Please design the moving surface on the right half of a drone's inverted-V tail. It steers pitch and yaw, ±25 degrees.

Measure x along the tail panel from the apex, y aft from its leading edge, z square to it. The panel has a symmetrical NACA four-digit section, 11% thick on a 140 mm chord, with each face moved out in proportion to y, by 0.6 mm at the trailing edge. Your part continues this section to the trailing edge, which is 1.2 mm thick. The hinge axis is y = 98, z = 0, on a 2 mm steel rod inserted from the outer end. The panel's hinge lugs are 6 mm wide and 6 mm high, centred at x = 54, 195, 340, 463 and 582. Its rear edge is at y = 92.5, and there is room from x = 44.5 to 595.

The push rod's ball link bolts with an M3 screw to a point 28 mm below the hinge, against a face at x = 307. The drive can put 2.2 N·m on the hinge. Air load is about 13 N. Temperature runs from -15 to 45 °C, and we build 60 a year.

The surface is long, thin and lightly loaded, with a horn and five hinge gaps. Sintered PA12 makes it in one hollow piece without a mould; it is then painted.

It runs from x = 45 to 592. A round nose of 4.6 mm radius follows the hinge and leaves 0.9 mm to the panel's edge at any angle. Between the lugs the body is hollow, with walls of about 1 mm. It stays solid beside each lug and at the horn, where the rod bears. A 4 mm passage along the whole length lets the powder out.

Only the lug at x = 54 locates the surface, with 0.3 mm each side. The others have 3 mm, for temperature and printing scatter. The rod bore is 2.3 mm, and cones at the solid sections lead the rod back in after each hollow.

The horn is 8 mm thick and about 20 mm deep at its root. The full 2.2 N·m gives about 4 MPa there. Its 4 mm hole takes a threaded insert for the link.

The part in build123d (millimetres):

```python
"""Right ruddervator."""

import math
from collections import namedtuple
from functools import cache
from build123d import *

BOND = 0.15  # glue line
SEAM = 0.3  # play of the hinge rod in its bore, and on each side of the locating lug
Foil = namedtuple("Foil", "thickness camber edge")
SKIN = 0.9
THIN_WALL = 1.1
WING_FOIL = Foil(0.13, 0.04, SKIN + BOND / 2)
ROOT_CHORD, END_CHORD, SWEEP = 300, 250, 35
JOINT_X = 705
PANEL_END = 1700
TAIL_FOIL = Foil(0.11, 0, 0.6)
TAIL_CHORD = 140
RUDDERVATOR_X = (45, 592)
Servo = namedtuple("Servo", "length thickness height output ear screw holes")
Run = namedtuple("Run", "servo x y z arm hinge horn rod lugs cover_x cover_y cover_z travel")
RUDDERVATOR = Run(Servo(30, 12, 30, 8, 5, 2.2, (0,)), 300, 52, -1, 19, (98, 0), 28, 2, (54, 195, 340, 463, 582), (257, 327), (36.5, 83), -8.2, 25)
LUG = 6
LUG_PLAY = 3
KNUCKLE = 4.5
HORN = 8
ARM_OUT = 4
ARM = 3
SUB = Mode.SUBTRACT
X = Vector(1, 0, 0)
Y = Vector(0, 1, 0)


def sin(degrees):
    return math.sin(math.radians(degrees))


def cos(degrees):
    return math.cos(math.radians(degrees))


def block(x0, x1, y0, y1, z0, z1):
    return Solid.make_box(abs(x1 - x0), abs(y1 - y0), abs(z1 - z0), Plane((min(x0, x1), min(y0, y1), min(z0, z1))))


def pin(d, start, way, length):
    """A boss or a hole: d across, from start along way."""
    return Solid.make_cylinder(d / 2, length, Plane(start, z_dir=way))


def across(x, y=0, z=0, cant=0):
    """A sketch plane across the span: its u runs aft, its v up."""
    return Plane((x, y, z), x_dir=Y, z_dir=(cos(cant), 0, sin(cant)))


def funnel(d, mouth, start, way, length):
    """A cone that leads from a mouth at start into a bore."""
    return Solid.make_cone(mouth / 2, d / 2, length, Plane(start, z_dir=way))


def foil(chord, side, start=0, end=1, inset=0, shape=WING_FOIL):
    """Points on the upper (side 1) or lower (-1) face of a NACA four-digit section, between two shares of the chord."""
    def point(root):
        f = root * root
        half = 5 * shape.thickness * chord * (0.2969 * root - 0.126 * f - 0.3516 * f ** 2 + 0.2843 * f ** 3 - 0.1036 * f ** 4) + shape.edge * f
        return Vector(f * chord, shape.camber * chord * (1 - ((f - 0.4) / (0.4 if f < 0.4 else 0.6)) ** 2) + side * half)
    points = []
    for k in range(17):
        root = math.sqrt(start) + (math.sqrt(end) - math.sqrt(start)) * k / 16
        way = (point(root + 1e-5) - point(root)).normalized() if root else Vector(0, side)
        points.append(point(root) + Vector(way.Y, -way.X) * inset * side)
    return points


def band(plane, first, second):
    """The closed outline between two runs of points."""
    a, b = ([plane.from_local_coords(p) for p in run] for run in (first, second))
    edges = [Edge.make_spline(run, parameters=list(range(len(run)))) for run in (a, b)]
    return Wire(edges + [Edge.make_line(a[k], b[k]) for k in (0, -1) if (a[k] - b[k]).length > 1e-6])


def wing_at(x):
    """Leading edge and chord."""
    share = max(x - JOINT_X, 0) / (PANEL_END - JOINT_X) if x > JOINT_X - 30 else 0
    return SWEEP * share, ROOT_CHORD + (END_CHORD - ROOT_CHORD) * share


def section(x, y0=None, y1=None, inset=0, shape=WING_FOIL, at=None):
    """The wing's or the tail's section at x, from y0 to y1."""
    edge, chord = wing_at(x) if shape == WING_FOIL else (0, TAIL_CHORD)
    shares = 0 if y0 is None else (y0 - edge) / chord, 1 if y1 is None else (y1 - edge) / chord
    return band(across(x if at is None else at, edge), *(foil(chord, side, *shares, inset, shape) for side in (1, -1)))


def panel(x0, x1, y0=None, y1=None, inset=0, shape=WING_FOIL):
    return Solid.make_loft([section(x, y0, y1, inset, shape) for x in (x0, x1)])


def horn_pin(run):
    return run.hinge[0], run.hinge[1] - run.horn


def flap(run, span, noses, hollow_to, shape):
    """A hollow control surface with a round nose, knuckles beside the hinge lugs and a horn underneath."""
    (y, z), (x0, x1) = run.hinge, span
    horn_x = run.x + ARM_OUT + ARM
    taper = horn_x + 2

    def nose(a, b, inset=0):
        ra, rb = (noses[0] + (noses[1] - noses[0]) * max(x - taper, 0) / (x1 - taper) - inset for x in (a, b))
        return pin(2 * ra, (a, y, z), X, b - a) if ra == rb else Solid.make_cone(ra, rb, b - a, across(a, y, z))
    reach = LUG / 2 + LUG_PLAY + KNUCKLE
    solid = sorted([(x - reach, x + reach) for x in run.lugs] + [(horn_x - HORN - 2, taper)])
    with BuildPart() as part:
        add(panel(x0, x1, y, None, 0, shape))
        add([nose(x0, taper), nose(taper, x1)])
        for (_, a), (b, _) in zip(solid, solid[1:]):
            if b - a > 10:
                add([nose(a, b, THIN_WALL), panel(a, b, y + 1.5, hollow_to, 1, shape)], mode=SUB)
                add([funnel(run.rod + SEAM, run.rod + 4, (x, y, z), way, 2) for x, way in ((a, -X), (b, X))], mode=SUB)  # lead the hinge rod in
        with BuildSketch(Plane.YZ.offset(horn_x)):
            Polygon((y + 1, z), (y - 4.5, z - run.horn), (y + 4.5, z - run.horn - 2), (y + 22, z - 2), align=None)
            with Locations(horn_pin(run)):
                Circle(5)
        extrude(amount=-HORN)
        add(pin(4, (horn_x, *horn_pin(run)), -X, HORN), mode=SUB)
        for x in run.lugs:
            play = SEAM if x == run.lugs[0] else LUG_PLAY  # the first lug locates it; the others leave room for heat, cold and sintering's scatter
            add(block(x - LUG / 2 - play, x + LUG / 2 + play, y - 20, y + run.rod + 2.5, z - 20, z + 20), mode=SUB)
        add(pin(run.rod + SEAM, (x0, y, z), X, x1 - x0), mode=SUB)
        add(pin(4, (x0, y + 11, z * 0.9), X, x1 - x0), mode=SUB)  # lets the powder out
    return part.part


@cache
def make_right_ruddervator():
    return flap(RUDDERVATOR, RUDDERVATOR_X, (4.6, 4.6), 126, TAIL_FOIL)


result = make_right_ruddervator()
```
